Third of four links in the thumb of a cord-driven robot hand. Datum: its near joint axis, with x to the tip, y along the joints and z to the back. All sizes in mm.

- Near joint: sits between cheeks 14.3 apart on a 4 mm pin, in two flanged sleeves, 10 across and 3 long. Bends 0 to 70°.
- Far joint at x = 32: holds a tongue 11.8 wide and 16.6 across. Bends −10 to 80°. Pin head and nut are 7 across and 2.5 long.
- Both joints need stops 2° past their range.
- Two cords end here. They pull at radius 8.5, at y = ±4.5, and end in 3 × 3 bobbins.
- Two more pass through, from idlers 9.1 across on the near pin to radius 7 at y = ±3.7.
- Peak pull is 136 N a cord.
- A soft pad sits 10 under the axis.
- No pin may show on the +y flank.
- 20 a year, dry room.

Two cords end in this link and two more cross it at different heights, so it has to be hollow, with passages no cutter reaches. Printing in PA12 gives that. The sleeve bore is then reamed, and the cheeks are bored on the mill.

The near end is a tongue 13.4 mm wide, with 0.45 mm of play a side. Two flexors press it on its pin with 272 N. Both run on the −y side, at y = −4.5 and about −1 where they pass the pin. So the −y sleeve takes about 210 N of it, or about 11 MPa on the 1.9 mm of seat that bears.

The slot that leads to the idlers is only 4.4 mm wide, because one pair of cords passes. This leaves 1.75 mm of wall inside each pulley groove.

The far end is a fork. Its pin hole stops in the +y cheek and leaves about 0.85 mm of skin over the nut. Flat faces and a horn on each cheek form the stops.

The pad's seat has a 1.2 mm floor with two stud holes and two ribs. A 2 mm hole across the link lets powder out and a hook in for the cords.

The part in build123d (millimetres):

```python
"""Thumb middle link."""

import math
from bisect import bisect
from collections import namedtuple
from functools import cache
from itertools import accumulate
from build123d import *

Sleeve = namedtuple("Sleeve", "outside width flange lip")
JOINT_SLEEVE, WIDE_SLEEVE, END_SLEEVE = Sleeve(10, 3, 11.2, 0.6), Sleeve(10, 4, 11.6, 0.8), Sleeve(8, 3, 9.2, 0.6)
Joint = namedtuple("Joint", "width radius pulley half idlers bend back sleeve")
KNUCKLE = Joint(19, 8.8, 7.5, 6.7, 2, 90, 20, JOINT_SLEEVE)
MIDDLE_JOINT = Joint(17.5, 7.8, 6.5, 5.9, 1, 100, 0, WIDE_SLEEVE)
END_JOINT = Joint(16, 6.7, 5.5, 5.1, 0, 80, 0, END_SLEEVE)
THUMB_BASE_JOINT = Joint(22.5, 10.3, 9, 7.7, 2, 60, 20, WIDE_SLEEVE)
THUMB_KNUCKLE = Joint(21, 9.8, 8.5, KNUCKLE.half, 2, 70, 0, JOINT_SLEEVE)
THUMB_END_JOINT = Joint(19, 8.3, 7, MIDDLE_JOINT.half, 0, 80, 10, WIDE_SLEEVE)
Root = namedtuple("Root", "half radius pulley cheek window walls swing sleeve")
THUMB_ROOT = Root(8.3, 10, 8.7, 10, 4.1, 0, 45, WIDE_SLEEVE)
OVERRUN = 2  # every joint meets a flat stop this many degrees past each end of its range
Link = namedtuple("Link", "root tip length seat rows")
FIRST_LINK = Link(KNUCKLE, MIDDLE_JOINT, 40, 6.8, ((-10, 19, 10, 9), (5, 19, 10.5, 9), (20, 18.5, 10.5, 8.5), (34, 17.5, 10, 8), (49, 17.5, 9.5, 8)))
MIDDLE_LINK = Link(MIDDLE_JOINT, END_JOINT, 27, 6, ((-9, 17.5, 9, 8), (4, 17.5, 9, 8), (14, 16.5, 9, 7.5), (23, 16, 8.5, 7), (35, 16, 8.5, 7)))
END_LINK = Link(END_JOINT, None, 22, -1, ((-8, 16, 8, 7), (3, 16, 8.5, 7), (12, 15.5, 8.5, 6.5), (22, 14, 7, 5.5)))
THUMB_BLOCK = Link(THUMB_ROOT, THUMB_BASE_JOINT, 24, 11.5, ((-11, 22.5, 11, 11), (10, 22.5, 11, 11), (18, 22.5, 11, 10.5), (35, 22.5, 11, 10.5)))
THUMB_FIRST_LINK = Link(THUMB_BASE_JOINT, THUMB_KNUCKLE, 38, 11.5, ((-12, 22.5, 15, 10.5), (5, 22.5, 16, 10.5), (18, 21.5, 16, 9.5), (32, 21, 14.5, 10), (49, 21, 13, 10)))
THUMB_MIDDLE_LINK = Link(THUMB_KNUCKLE, THUMB_END_JOINT, 32, 10, ((-11, 21, 14, 10), (3, 21, 14.5, 10), (15, 19.5, 14.5, 8.5), (27, 19, 13, 8.5), (42, 19, 12, 8.5)))
THUMB_END_LINK = Link(THUMB_END_JOINT, None, 29, 1, ((-10, 19, 10, 8.5), (3, 19, 10, 8.5), (16, 19, 10, 7.5), (29, 18.5, 8, 7)))
THUMB = (THUMB_BLOCK, THUMB_FIRST_LINK, THUMB_MIDDLE_LINK, THUMB_END_LINK)
FULLNESS = 4  # of a link's section, between an ellipse (2) and a square
SIDE_PLAY = 0.45  # between tongue and cheek
RIM_PLAY = 0.45  # round a drum or a cheek
CHEEK_DROP, HORN = 1.5, 1  # a cheek's radius is this much under the drum's, and that of its horn, the back stop, this much over
RAMP, SHOULDER, LIP = 16, 48, 0.58  # the back's rise from a drum, the flank's end, and the lip over the next drum in radii
FLOOR = 1.2  # under a link's cord room
TIP_DOME = {END_LINK: 8, THUMB_END_LINK: 5.5}
TIP_WIDEST = 1.5
STUD = (4.5, 2.6)  # a link pad's two oblong studs
STUD_ASIDE, BARB, BARB_HEIGHT = 1.8, 0.8, 1
PAD_RIB, PAD_RIB_ASIDE = (1.2, 1), 5.4  # two ribs on the seat key the pad against a sideways drag
FLANK_HOLE = 2  # through a link's cord room, to blow out the powder and to hook a cord
FLANK_HOLES = {FIRST_LINK: (19, -4), MIDDLE_LINK: (14.5, -3), THUMB_FIRST_LINK: (23, 3), THUMB_MIDDLE_LINK: (22, -3)}
CORD_D = 0.6
CORD_HOLE = 1.2
GROOVE, GROOVE_INSET = 1.1, 2.2
FLEXOR_GROOVE, EXTENSOR_GROOVE = 180, 250  # where each begins on a drum, in degrees from the tip over the back, clear of the cord at either stop
ANCHOR_HEIGHT = 3
ANCHOR_POCKET = 3.1
SPREAD_RUN = 5.5  # from a root's pulley to the anchor
PIN_HOLE = 7
NUT_LENGTH = 2.5
NUT_ROOM = 0.1
END_PLAY = 0.15
SEAT_PRESS, LEAD_IN = 0.03, 0.3  # of sleeves and ferrules in nylon
IDLER_D = 9.1
IDLER_ROOT = 7.4
IDLER_WIDTH = 3.5
IDLER_LANE = 0.8
IDLER_PITCH = 3.6
IDLER_CAUGHT = 0.3
IDLER_PATH = (IDLER_ROOT + CORD_D) / 2
SLOT_ROOF = IDLER_PATH + 1  # over the cords that run onto an idler, with the joint at its back stop
THUMB_SLOT_HALF = 2.2  # one pair of cords passes the thumb's knuckle, so its grooves keep a thick inner wall
ROOT_WALL = 14
SPREAD_ENTRY = 4.5
FAR = 60  # past any link's outline


def polar(radius, angle, about=(0, 0)):
    return about[0] + radius * math.cos(math.radians(angle)), about[1] + radius * math.sin(math.radians(angle))


def tan(angle):
    return math.tan(math.radians(angle))


def face(points):
    area = sum(a[0] * b[1] - a[1] * b[0] for a, b in zip(points, (*points[1:], points[0])))
    return Face(Wire.make_polygon(points if area > 0 else points[::-1]))


def disc(radius, at=(0, 0)):
    return Face(Wire.make_circle(radius, Plane((*at, 0))))


def sector(first, last, radius=FAR, about=(0, 0)):
    """A slice between two angles, with its arc."""
    a, middle, b = (polar(radius, angle, about) for angle in (first, (first + last) / 2, last))
    return Face(Wire([Edge.make_line(about, a), Edge.make_three_point_arc(a, middle, b), Edge.make_line(b, about)]))


def slab(outline, low, high, plane=Plane.XY):
    """An outline drawn on a plane, from low to high along its normal."""
    return Part([Solid.extrude(plane.offset(low) * f, plane.z_dir * (high - low)) for f in outline.faces()])


def across(outline, y0, y1):
    """An outline drawn in x and z, from y0 to y1."""
    return slab(outline, -max(y0, y1), -min(y0, y1), Plane.XZ)


def rod(d, start, end):
    way = Vector(end) - Vector(start)
    return Solid.make_cylinder(d / 2, way.length, Plane(start, z_dir=way))


def turned(outline):
    """An outline of radius and height, turned about z."""
    return Solid.revolve(Plane.XZ * face(outline), 360, Axis.Z)


def cut(*tools):
    add([solid for tool in tools for solid in tool.solids()], mode=Mode.SUBTRACT)


def section(x, y0, y1, z0, z1, n, mid, slope):
    """The outline across x: y0 to y1 wide at height mid, z0 to z1 high, as full as n. Both halves lean in from mid by slope."""
    y, half, edges = (y0 + y1) / 2, (y1 - y0) / 2, []
    for high in (z1 - mid, z0 - mid):
        lean = min(slope * abs(high), 0.6 * half)
        turns = [k * math.pi / 400 for k in range(401)]
        rise = [abs(math.sin(t)) ** (2 / n) if 0 < k < 400 else 0 for k, t in enumerate(turns)]
        fine = [(y + (half - lean * r) * math.copysign(abs(math.cos(t)) ** (2 / n), math.cos(t)), mid + high * r) for t, r in zip(turns, rise)]
        run = [0, *accumulate(map(math.dist, fine, fine[1:]))]
        spots = [(bisect(run, s := run[-1] * k / 12) - 1, s) for k in range(1, 12)]
        between = [[a + (b - a) * (s - run[i]) / (run[i + 1] - run[i]) for a, b in zip(fine[i], fine[i + 1])] for i, s in spots]
        ways = [Vector(0, -lean, way * high).normalized() * (run[-1] / 12) for way in (1, -1)]
        edges.append(Edge.make_spline([Vector(x, *p) for p in (fine[0], *between, fine[-1])], ways, parameters=list(range(13)), scale=False))
    return Wire(edges)


def domed(row, depth):
    """Rows that close an end over depth."""
    x, y0, y1, z0, z1, n, mid = row
    y = (y0 + y1) / 2
    return [(x - depth * (1 - math.sqrt(1 - f * f)), y + (y0 - y) * f, y + (y1 - y) * f, mid + (z0 - mid) * f, mid + (z1 - mid) * f, n, mid)
            for f in (1, 0.99, 0.97, 0.93, 0.87, 0.8, 0.7, 0.6, 0.5, 0.4, 0.3, 0.2, 0.12)]


def even(rows, count):
    """Rows at even steps, on curves that pass through the given ones and never overshoot them."""
    steps = [math.hypot(b[0] - a[0], max(abs(v - u) for u, v in zip(a[1:5], b[1:5]))) for a, b in zip(rows, rows[1:])]
    rates = [[(v - u) / h for u, v in zip(a, b)] for a, b, h in zip(rows, rows[1:], steps)]
    slopes = [rates[0], *([2 * p * q / (p + q) if p * q > 0 else 0 for p, q in zip(a, b)] for a, b in zip(rates, rates[1:])), rates[-1]]
    out = []
    for i in range(count):
        s, k = i * sum(steps) / (count - 1), 0
        while k < len(steps) - 1 and s > steps[k]:
            s, k = s - steps[k], k + 1
        t, h = s / steps[k], steps[k]
        out.append([(1 + 2 * t) * (1 - t) ** 2 * a + t * (1 - t) ** 2 * h * p + t * t * (3 - 2 * t) * b + t * t * (t - 1) * h * q for a, b, p, q in zip(rows[k], rows[k + 1], slopes[k], slopes[k + 1])])
    return out


def body(rows, wall=0, dome=0, draft=1.5):
    """A smooth solid along x through rows (x, y0, y1, z0, z1, n, mid), drawn in by wall; dome closes its far end."""
    rows = [(x - bool(wall) * (-1) ** (k > 0) * (k in (0, len(rows) - 1)), y0 + wall, y1 - wall, z0 + wall, z1 - wall, n, mid) for k, (x, y0, y1, z0, z1, n, mid) in enumerate(rows)]
    rows = even(rows[:-1] + domed(rows[-1], dome), 20) if dome else even(rows, 12)
    return Solid.make_loft([section(*row, tan(draft)) for row in rows])


def lane(joint):
    """From the middle to the cord groove in each lug."""
    return joint.half - GROOVE_INSET


def stop(joint):
    """The slope of the two faces that meet when a joint is bent past its range."""
    return (joint.bend + OVERRUN) / 2


def cheek(joint):
    return joint.radius - CHEEK_DROP


def slope_to(radius, behind, aside):
    """The angle at which a cord from a point behind a pulley runs onto it."""
    return math.degrees(math.asin(radius / math.hypot(behind, aside)) - math.atan2(aside, behind))


def cord_end(joint, side):
    """The angle at which a cord leaves its pulley for good, and where its anchor lies. side is 1 for an extensor and -1 for a flexor."""
    if isinstance(joint, Root):
        angle, run = side * (88 + slope_to(joint.pulley, ROOT_WALL, SPREAD_ENTRY) - joint.swing - OVERRUN), SPREAD_RUN
    elif side > 0:
        angle = 86 - joint.back
        run = ((0.6 if joint is THUMB_BASE_JOINT else 0.8) * joint.radius - polar(joint.pulley, angle)[0]) / math.sin(math.radians(angle))
    else:  # just outside the cheek, so that the horn uncovers it when the joint is bent
        reach = cheek(joint) + ANCHOR_POCKET / 2 + 0.2
        angle, run = max(24, joint.bend - 62) - math.degrees(math.acos(joint.pulley / reach)), math.sqrt(reach ** 2 - joint.pulley ** 2)
    return angle, polar(run, angle - side * 90, polar(joint.pulley, angle))


def anchor_place(joint, side):
    """An anchor's middle, with z out of its pocket: on the back for an extensor, in a flank for the others."""
    angle, (u, v) = cord_end(joint, side)
    out = polar(1, angle)
    if isinstance(joint, Root):
        return Plane((u, v, -side * lane(joint)), z_dir=(*out, 0)).location
    return Plane((u, side * lane(joint), v), z_dir=(out[0], 0, out[1]) if side > 0 else (0, -1, 0)).location


def anchor_pocket(joint, side):
    return anchor_place(joint, side) * rod(ANCHOR_POCKET, (0, 0, -ANCHOR_HEIGHT / 2), (0, 0, FAR / 4))


def idler_places(joint):
    return [IDLER_PITCH * (k - (joint.idlers - 1) / 2) for k in range(joint.idlers)]


def idler_lane(joint, k, works, side):
    """Where a cord of axis works passes the joint k before it. On a knuckle the flexors lie outside, one over each bush."""
    if k == 1:
        return (-1) ** (works + 1) * (IDLER_PITCH / 2 - side * IDLER_LANE)
    return side * abs(idler_places(joint)[-1] - IDLER_LANE)


def at_x(start, end, x):
    return start + (end - start) * ((x - start.X) / (end.X - start.X))


@cache
def link_skin(link):
    mid = 0 if link.tip else TIP_WIDEST
    return body([(x, -width / 2, width / 2, -palm, back, FULLNESS, mid) for x, width, palm, back in link.rows], dome=TIP_DOME.get(link, 0))


def side_view(link):
    """A link's outline seen along its joints: the drum, the faces that stop it, the pad's seat and the cheeks with their horns."""
    root, tip, length = link.root, link.tip, link.length
    deep = link.seat if tip else FAR / 3
    with BuildSketch() as view:
        with BuildLine():
            if isinstance(root, Root):
                start = [(length / 2, FAR), (-FAR, FAR), (-FAR, -deep)]
            else:
                CenterArc((0, 0), root.radius, 90 + RAMP, 180 - RAMP + stop(root))
                top = polar(root.radius, 90 + RAMP)
                start = [polar(length / 2, RAMP, top), top]
                start += [None, polar(root.radius, 270 + stop(root)), (deep * tan(stop(root)), -deep)]
            if tip:
                hub, horn, under = (length, 0), tip.radius + HORN, tip.back + OVERRUN
                CenterArc(hub, cheek(tip), 270 - stop(tip), stop(tip) + 90 + under)
                CenterArc(hub, horn, under, 90 - under)
                end = [(length - deep * tan(stop(tip)), -deep), polar(cheek(tip), 270 - stop(tip), hub), None, polar(cheek(tip), under, hub), polar(horn, under, hub), None, (length, horn)]
            else:
                end = [(FAR, -deep), (FAR, FAR / 3)]
            corners = start + end
            for a, b in zip(corners, corners[1:] + corners[:1]):
                if a and b:
                    Line(a, b)
        make_face()
    return view.sketch


def sleeve_seats(joint, plane):
    """One bore through a tongue, with a recess for each sleeve's flange; the plane's normal is the joint's axis."""
    sleeve, half = joint.sleeve, joint.half
    r, recess, floor = (sleeve.outside - SEAT_PRESS) / 2, sleeve.flange / 2 + 0.15, half - sleeve.lip
    seat = [(r, floor - LEAD_IN), (r + LEAD_IN, floor), (recess, floor), (recess, half + 1), (0, half + 1)]
    return plane * turned([*[(x, -z) for x, z in seat[::-1]], *seat])


def blind(joint):
    """The pins across the thumb end under its smooth +y flank."""
    return joint in [link.tip for link in THUMB]


def pin_hole_end(joint):
    """How far a pin's hole goes past the middle."""
    return joint.half + END_PLAY + NUT_LENGTH + (NUT_ROOM if blind(joint) else PIN_HOLE / 2)


def slot_half(joint):
    return idler_places(joint)[-1] + IDLER_WIDTH / 2 - IDLER_CAUGHT


def way_half(joint):
    """Half the width of the cords' way to and from the idlers."""
    return THUMB_SLOT_HALF if joint is THUMB_KNUCKLE else slot_half(joint)


def cut_tongue(joint):
    """The near end of a link: two lugs with a sleeve and a cord groove each, the idlers' slot between them, and the faces that the horns stop on."""
    half, y, floor = joint.half, lane(joint), joint.pulley - CORD_D / 2
    flank = disc(cheek(joint) + RIM_PLAY) + sector(0, 90, joint.radius + HORN + RIM_PLAY) + sector(SHOULDER, 270 + stop(joint))
    cut(across(flank, half, FAR), across(flank, -half, -FAR))
    if joint.idlers:
        reach = joint.radius + 1
        mouth = Rot(0, 0, -joint.back) * face([(0, 0), (0, SLOT_ROOF), (-reach, SLOT_ROOF), (-reach, -1)]) + sector(180 - joint.back, 275 + stop(joint), reach)
        cut(across(disc(IDLER_D / 2 + 1), -slot_half(joint), slot_half(joint)))
        cut(across(mouth, -way_half(joint), way_half(joint)))
    angle, (knot_x, knot_z) = cord_end(joint, -1)  # the flexor ends in a straight passage, open at both ends
    leave, run = Rot(0, 0, angle), math.dist((knot_x, knot_z), polar(joint.pulley, angle))
    passage = leave * face([(0, 0), (0, -FAR / 4), (floor + CORD_HOLE, -FAR / 4), (floor + CORD_HOLE, run), (floor, run), (floor, 0)])
    cut(across(sector(FLEXOR_GROOVE, 270 + stop(joint), joint.radius + 0.3) + passage - disc(floor), -y - GROOVE / 2, -y + GROOVE / 2))
    cut(across(leave * face([(joint.pulley + u, run - v) for u, v in ((-0.5, 0), (-0.5, 2.2), (0.5, 2.2), (0.5, 0))]), -y, -half - 1))  # lets the cord in with its anchor
    angle, (knot_x, knot_z) = cord_end(joint, 1)
    end = polar(-CORD_D / 2, angle, (knot_x, knot_z))
    groove = face([(0, 0), polar(floor, angle), end, polar(FAR, angle, end), (-FAR, FAR), polar(FAR, EXTENSOR_GROOVE)])
    cut(across(groove - disc(floor), y - GROOVE / 2, y + GROOVE / 2))
    cut(anchor_pocket(joint, -1), anchor_pocket(joint, 1))
    cut(sleeve_seats(joint, Plane.XZ))


def cut_fork(joint, length):
    """The far end of a link: two cheeks that hold the pin."""
    lip = length - LIP * joint.radius
    room = disc(joint.radius + RIM_PLAY, (length, 0)) + face([(lip, 0), (lip + FAR, 0), (lip + FAR, FAR), (lip, FAR)])
    cut(across(room, -joint.half - SIDE_PLAY, joint.half + SIDE_PLAY))
    cut(rod(PIN_HOLE, (length, -FAR, 0), (length, pin_hole_end(joint), 0)))


def pad_ends(link):
    return link.seat * tan(stop(link.root)), link.length - link.seat * tan(stop(link.tip))


def stud_outlines(link, more=0):
    first, last = pad_ends(link)
    with BuildSketch() as outlines:
        with Locations(((first + last) / 2, STUD_ASIDE)):
            with GridLocations((last - first) / 2, 0, 2, 1):
                SlotOverall(STUD[0] + 2 * more, STUD[1] + 2 * more)
    return outlines.sketch


def pad_ribs(link):
    (first, last), (width, height) = pad_ends(link), PAD_RIB
    with BuildPart() as ribs:
        with BuildSketch(Plane.XY.offset(-link.seat)):
            with Locations(*[((first + last) / 2, side * PAD_RIB_ASIDE) for side in (-1, 1)]):
                SlotOverall(last - first - 6, width)
        extrude(amount=-height)
    return ribs.part


def room_between(*stations):
    """A ruled room through rectangles across x, each given as x and the ends of its y and z."""
    return Solid.make_loft([Wire.make_polygon([(x, y0, z0), (x, y1, z0), (x, y1, z1), (x, y0, z1)]) for x, (y0, y1), (z0, z1) in stations], ruled=True)


link = THUMB_MIDDLE_LINK
k = 2

root, tip, length = link.root, link.tip, link.length
floor, lip, slot = FLOOR - link.seat, link.length - LIP * tip.radius + 0.1, way_half(root) - 0.1
extensors = [idler_lane(root, k, works, 1) for works in range(k + 1, 4)]
with BuildPart() as part:
    add(link_skin(link))
    add(across(side_view(link), -FAR, FAR), mode=Mode.INTERSECT)
    cut_tongue(root)
    cut_fork(tip, length)
    add(pad_ribs(link))
    cut(room_between((1, (-slot, slot), (floor, 1.5)), (lip, (-lane(tip) - 0.7, lane(tip) + 0.7), (floor, 1.5))))
    cut(room_between((0, (min(extensors) - 0.8, min(max(extensors) + 0.8, slot)), (1, IDLER_PATH + 1.2)), (lip, (-1, lane(tip) + 0.7), (1, tip.pulley + 0.4))))
    if tip.pulley + 1 > -floor:  # the flexor dips through the floor on its way to the next pulley
        start, end = Vector(0, idler_lane(root, k, k + 1, -1), -IDLER_PATH), Vector(length, -lane(tip), -tip.pulley)
        first = max(root.radius + 0.5, length * (-floor - IDLER_PATH - CORD_D) / (tip.pulley - IDLER_PATH))
        cut(room_between(*[(x, (at_x(start, end, x).Y - 0.8, at_x(start, end, x).Y + 0.8), (-FAR, floor + 0.5)) for x in (first, length - 3)]))
    cut(slab(stud_outlines(link), -FAR, floor), slab(stud_outlines(link, BARB + 0.2), floor, floor + BARB_HEIGHT + 0.4))
    x, z = FLANK_HOLES[link]
    cut(rod(FLANK_HOLE, (x, -FAR, z), (x, FAR, z)))

result = part.part
```
